A drone's motor sits in a two-part fairing, and this is the upper part. Heights count from the arm's axis; the origin is on the motor's axis.

1. It joins the lower part at height 0, where that is 80 mm outside and 77 mm inside. Four ribs of the lower part stand 2 mm up, 0.1 mm inside the wall.
2. The arm, a 25 mm tube, enters from one side and ends 34 mm from the motor's axis. The lower part is bonded to it from 58 mm inward.
3. The motor turns inside: 60 mm across, its rim's top at height 19.5. It must go in from above after the fairing is on.
4. Within 35 mm of the axis the propeller sweeps down to about height 23.
5. No load but wind; sun, rain and frost. 900 a year.

The rotor turns at both limits here: the motor inside and the blades above. I end the fairing at height 20, level with the motor's rim and about 3 mm under the blades. The mouth is 64 mm, which leaves 2 mm round the motor and lets it drop in.

The side curves in from 80 mm at the joint to about 70 mm at the top, and a rounded lip turns in to the mouth. This stiffens the edge of a 1.5 mm wall. Everything narrows upward, so the core draws out downward and the mould needs no slides.

ASA is chosen for sunlight, and injection moulding for the repeated curved shape at 900 a year. A half-round neck with a 25.2 mm seat reaches 58 mm from the axis and is bonded to the tube. The inside stays plain, so the lower part's ribs slide along it and centre the joint for gluing.

The model, in build123d:

```python
"""Cup top."""

import functools
import math
from build123d import *

TUBE_D = 25
CUP_D, CUP_FOOT, CUP_TOP, CUP_MOUTH = 80, -18, 20, 64
CUP_CORNER, CUP_SIDE_R, CUP_LIP_R, CUP_BLEND = 15, 43, 2.5, 5
CUP_WALL = 1.5
CUP_BORE = TUBE_D + 0.2
CUP_FLARE = [(58, 27.1, 27.1), (54, 27.5, 27.5), (50, 28, 27.9), (46, 29, 28.3), (42, 30.8, 28.7), (38, 34, 29.1), (34.5, 38.5, 29.5), (31, 45, 29.8)]  # from the axis, width, height
DOWN = (Align.CENTER, Align.CENTER, Align.MAX)


def polar(r, angle):
    return r * math.cos(math.radians(angle)), r * math.sin(math.radians(angle))


ALONG_ARM = Rot(0, 90, 0)  # z along the arm, -x up


@functools.cache
def pod(inset=0):
    """The closed cup with its neck; with the wall as inset, the room inside it."""
    r, top, floor = CUP_D / 2 - inset, CUP_TOP - inset, CUP_FOOT + inset
    lip, flare = (CUP_D / 2 - CUP_SIDE_R + math.sqrt((CUP_SIDE_R - inset) ** 2 - top ** 2), top), CUP_FLARE[2:] if inset else CUP_FLARE
    with BuildPart() as solid:
        with BuildSketch(Plane.XZ):
            with BuildLine():
                Polyline(lip, (0, top), (0, floor), (CUP_D / 2 - CUP_CORNER, floor))
                Spline(*[(CUP_D / 2 - CUP_CORNER + polar(CUP_CORNER - inset, a)[0], polar(-floor, a)[1]) for a in range(-90, 1, 15)], tangents=[(1, 0), (0, 1)])
                TangentArc((r, 0), lip, tangent=(0, 1))
            make_face()
        revolve(axis=Axis.Z)
        fillet(solid.edges().group_by(Axis.Z)[-1], CUP_LIP_R - inset)
        for reach, wide, high in flare:
            with BuildSketch(Plane.YZ.offset(-reach)):
                Ellipse(wide / 2 - inset * math.sqrt(wide / high), high / 2 - inset)
        loft()
        fillet(solid.edges().filter_by(lambda edge: 1 - flare[0][0] < edge.bounding_box().min.X and edge.bounding_box().max.X < -CUP_MOUTH / 2 + inset), CUP_BLEND + inset)
    return solid.part


def cup_half(keep):
    with BuildPart() as half:
        add(pod())
        add(pod(CUP_WALL), mode=Mode.SUBTRACT)
        with Locations(ALONG_ARM * Pos(0, 0, -CUP_MOUTH / 3)):
            Cylinder(CUP_BORE / 2, CUP_D, align=DOWN, mode=Mode.SUBTRACT)
        split(bisect_by=Plane.XY, keep=keep)
    return half.part


with BuildPart() as top:
    add(cup_half(Keep.TOP))
    with Locations((0, 0, CUP_TOP)):
        Hole(CUP_MOUTH / 2, 2 * CUP_WALL)

result = top.part
```
